- This piece closes a small gearmotor's housing on the side away from the wheel.
- Datum: output axis at its outer face. z runs into the gearbox; the motor lies toward -x.
- The other half meets it at z = 8.6, with four pegs, 1.6 mm round and 2 mm high, at (8.4, ±8.5) and (-24.3, ±9.3).
- The output shaft passes through at about 5.45 mm and presses sideways with up to 25 N. Its collar ends at z = 1.5.
- A 2 mm steel pin at x = -11.25 ends 0.5 mm outside the outer face, and may be 0.5 mm longer.
- Gears turn inside, up to 9.35 mm from the output axis and 7.25 mm from the pin, and down to z = 1.5.
- Motor: 20.1 mm round, 15.1 across flats, axis at z = 8.6, front at x = -26.3, with a 6.1 mm boss, 1.6 mm high, round its shaft. A strap with a 3.4 x 3.2 mm window pulls it in from x = -30.
- Two 2 mm screws, heads 3.8 x 1.65 mm, at (-23.2, ±5.6).
- A flat hanger is clamped over the outer face from x = -26.8 to -14.2, by M3 screws at (-20.5, ±8.75).
- Either long side may bear on a flat deck, 11.5 mm from the output axis.
- 4,000 a year.

The pin decides the outside. It ends beyond the outer face, so a 4 mm nub, 2 mm high, stands there with a blind socket inside. The socket leaves 0.6 mm at the pin's end, enough for a long one. The nub stays 1 mm clear of the hanger.

The hanger must lie flat, so the screw heads sink 1.9 mm, which puts them 0.25 mm below the face.

Injection moulding in ABS suits 4,000 a year, with 1.3 mm walls, about 1 mm at the neck and nub, 0.5 mm round the sunk screw heads, and 1° of draft. All openings face the parting or the outer face, so the mould needs no slides.

The shaft runs directly in the wall. After the lead-in, about 0.8 mm of land is left: 25 N / (5.4 x 0.8) is 6 MPa. That peak comes only in hard turns, but wear there should be tested. The peg holes have 0.1 mm of play. Half of the motor's cradle and a second strap hook complete the neck.

CAD program (CadQuery, mm):

```python
"""Gearbox cover. The inner half; its nub holds the free end of the gear pin."""

import math
import cadquery as cq

BOX_T, BOX_R, BOX_EDGE = 18.8, 5, 0.5
BOX_W, BOX_WALL = 23, 1.3  # at the parting, where it bears on the deck
BOX_END_X, BOX_NECK_X = 11.3, -26.3
PARTING_Z = 10.2  # from the other half's outer face; also the motor's axis
DRAFT, BORE_DRAFT, SHUT_OFF = 1, 0.6, 3  # degrees of taper in the moulds
MOUNT_X, MOUNT_PITCH, MOUNT_HOLE, MOUNT_BOSS = -20.5, 17.5, 3.1, 5.1
NECK_L, NECK_D, NECK_T = 11, 22.4, 17.2
HOOK_X, HOOK_L, HOOK_W, HOOK_H = -30, 3, 3, 1.6
NUB_D, NUB_H = 4, 2
PEGS, PEG_D, PEG_H, PEG_BOSS, PEG_PLAY = ((8.4, 8.5), (-24.3, 9.3)), 1.6, 2, 3.4, 0.1
CASE_SCREW_AT = (-23.2, 5.6)
CASE_CLEAR = 2.2
CASE_BOSS = 4.6
CASE_SINK_D = 4
CASE_SINK_H = 1.9
PIN_D = 2
PIN_L = 18
PIN_END_PLAY = 0.6
RUN_PLAY = 0.15
LEAD_IN = 0.3
SHAFT_D = 5.4
SHAFT_OUT = 9
SEAT_L = 7
MODULE = 0.5
CROWN_PINION = (9, 0.35, 0.9)
SECOND_WHEEL = (36, -0.35, 1.05)
PIN_X = -MODULE * (CROWN_PINION[0] + SECOND_WHEEL[0]) / 2
MOTOR_D = 20.1
MOTOR_FLATS = 15.1
MOTOR_PLAY = 0.1
MOTOR_BOSS_D = 6.1
MOTOR_BOSS_H = 1.6
COVER_DEPTH = BOX_T - PARTING_Z
NECK_END_X = BOX_NECK_X - NECK_L
LEAN, BORE_LEAN = math.tan(math.radians(DRAFT)), math.tan(math.radians(BORE_DRAFT))


def both_sides(*spots):
    """Each spot of the gearbox and its twin across the middle line."""
    return [(x, side * y) for x, y in spots for side in (1, -1)]


def level(z):
    return cq.Workplane("XY", origin=(0, 0, z))


def facing_down(z):
    return cq.Workplane(cq.Plane(origin=(0, 0, z), xDir=(1, 0, 0), normal=(0, 0, -1)))


def cored_hole(diameter, depth):
    """A core pin's hole that goes down from the origin and narrows to diameter at its end."""
    return cq.Solid.makeCone(diameter / 2, diameter / 2 + BORE_LEAN * depth, depth, cq.Vector(0, 0, -depth))


def journal_d(z):
    """The output shaft swells from the wheel's seat to its gear by the mould's draft; its bearings follow it."""
    return SHAFT_D + 2 * BORE_LEAN * (z + SHAFT_OUT - SEAT_L)


def neck_section(diameter, thickness, depth, from_x, to_x, draft):
    """Half of a flat-sided barrel under the parting plane; its end at to_x leans in by draft."""
    way = math.copysign(1, to_x - from_x)
    flat_z = depth - thickness / 2
    lean = math.tan(math.radians(draft)) * thickness / 2
    barrel = (
        cq.Workplane("YZ", origin=(from_x - way, 0, depth))
        .circle(diameter / 2)
        .extrude(to_x - from_x + 2 * way)
    )
    side_view = (
        cq.Workplane("XZ", origin=(0, diameter, 0))
        .polyline([(from_x, depth), (to_x, depth), (to_x - way * lean, flat_z), (from_x, flat_z)])
        .close()
        .extrude(2 * diameter)
    )
    return barrel.intersect(side_view)


def gearbox_outside(depth):
    """The filled outside of a gearbox half: its broad face on z = 0, the parting at depth."""
    plan = (
        cq.Sketch()
        .push([((BOX_NECK_X + BOX_END_X) / 2, 0)])
        .rect(BOX_END_X - BOX_NECK_X, BOX_W)
        .reset()
        .vertices(">X")
        .fillet(BOX_R)
    )
    return (
        facing_down(depth)
        .placeSketch(plan)
        .extrude(depth, taper=DRAFT)
        .faces("<Z")
        .edges("not <X")
        .fillet(BOX_EDGE)
        .union(neck_section(NECK_D, NECK_T, depth, BOX_NECK_X + 1, NECK_END_X, SHUT_OFF))
    )


def gearbox_half(depth):
    """What case and cover share: gear room, bosses, motor cradle, band hook and mounting holes."""
    screw_x, screw_y = CASE_SCREW_AT
    flat_z = depth - NECK_T / 2
    web_x, web_y = BOX_NECK_X + BOX_WALL / 2, (BOX_W - BOX_WALL) / 2
    plan = (
        cq.Sketch()
        .push([((BOX_NECK_X + BOX_END_X) / 2, 0)])
        .rect(BOX_END_X - BOX_NECK_X - 2 * BOX_WALL, BOX_W - 2 * BOX_WALL)
        .reset()
        .vertices(">X")
        .fillet(BOX_R - BOX_WALL)
    )
    room = (
        facing_down(depth)
        .placeSketch(plan)
        .extrude(depth - BOX_WALL, taper=DRAFT)
        .faces("<Z")
        .edges()
        .fillet(BOX_EDGE)
    )
    half = gearbox_outside(depth).cut(room)

    # Bosses for the mounting holes, the case screws and the corner pegs
    for spot, diameter in (((MOUNT_X, MOUNT_PITCH / 2), MOUNT_BOSS), (CASE_SCREW_AT, CASE_BOSS), (PEGS[0], PEG_BOSS)):
        boss = cq.Solid.makeCone(diameter / 2 + LEAN * (depth - 1), diameter / 2, depth - 1)
        half = half.union(level(1).pushPoints(both_sides(spot)).eachpoint(boss))
    for side in (1, -1):
        web = (
            level(1)
            .polyline([(screw_x, side * screw_y), (MOUNT_X, side * MOUNT_PITCH / 2), (MOUNT_X, side * web_y),
                       (web_x, side * web_y), (web_x, side * screw_y)])
            .close()
            .extrude(depth - 1)
        )
        half = half.union(web)

    # Cradle for the motor, and the seat that centres its boss
    seat_x = BOX_NECK_X + LEAN * MOTOR_FLATS / 2
    half = half.cut(neck_section(MOTOR_D + MOTOR_PLAY, MOTOR_FLATS + MOTOR_PLAY, depth, NECK_END_X - 1, seat_x, DRAFT))
    boss_l = 2 * MOTOR_BOSS_H + 1
    half = half.cut(
        cq.Workplane("YZ", origin=(BOX_NECK_X - boss_l / 2, 0, depth))
        .circle((MOTOR_BOSS_D + MOTOR_PLAY) / 2)
        .extrude(boss_l)
    )

    # Hook for the band, with a ramp toward the motor
    hook = (
        cq.Workplane("XZ", origin=(0, HOOK_W / 2, 0))
        .polyline([(HOOK_X - HOOK_L, flat_z), (HOOK_X - HOOK_L / 3, flat_z - HOOK_H), (HOOK_X, flat_z - HOOK_H), (HOOK_X, flat_z)])
        .close()
        .extrude(HOOK_W)
    )
    half = half.union(hook)

    mounts = both_sides((MOUNT_X, MOUNT_PITCH / 2))
    return half.cut(level(depth).pushPoints(mounts).eachpoint(cored_hole(MOUNT_HOLE, depth)))


socket = BOX_WALL + PIN_L + PIN_END_PLAY - (BOX_T - BOX_WALL)
nub = (
    cq.Workplane("XY", origin=(PIN_X, 0, -NUB_H))
    .circle(NUB_D / 2)
    .extrude(NUB_H)
    .faces("<Z")
    .edges()
    .fillet(BOX_EDGE)
)
cover = gearbox_half(COVER_DEPTH).union(nub)

# Bearing, pin socket and peg holes
cover = (
    cover.copyWorkplane(level(BOX_WALL))
    .pushPoints([(0, 0)])
    .cskHole(journal_d(0) + RUN_PLAY, SHAFT_D + RUN_PLAY + 2 * LEAD_IN, 60)
    .copyWorkplane(level(BOX_WALL))
    .pushPoints([(PIN_X, 0)])
    .cskHole(PIN_D + PEG_PLAY, PIN_D + 2 * LEAD_IN, 60, depth=socket)
    .copyWorkplane(level(COVER_DEPTH))
    .pushPoints(both_sides(*PEGS))
    .cskHole(PEG_D + PEG_PLAY, PEG_D + LEAD_IN, 60, depth=PEG_H + 0.5)
)

# The screw heads lie below the face that the tab is clamped to
screws = both_sides(CASE_SCREW_AT)
cover = (
    cover.union(level(BOX_WALL / 2).pushPoints(screws).circle(CASE_SINK_D / 2 + 0.5).extrude(CASE_SINK_H + BOX_WALL / 2))
    .cut(level(0).pushPoints(screws).circle(CASE_SINK_D / 2).extrude(CASE_SINK_H))
    .cut(level(COVER_DEPTH).pushPoints(screws).eachpoint(cored_hole(CASE_CLEAR, COVER_DEPTH - CASE_SINK_H)))
)

result = cover
```
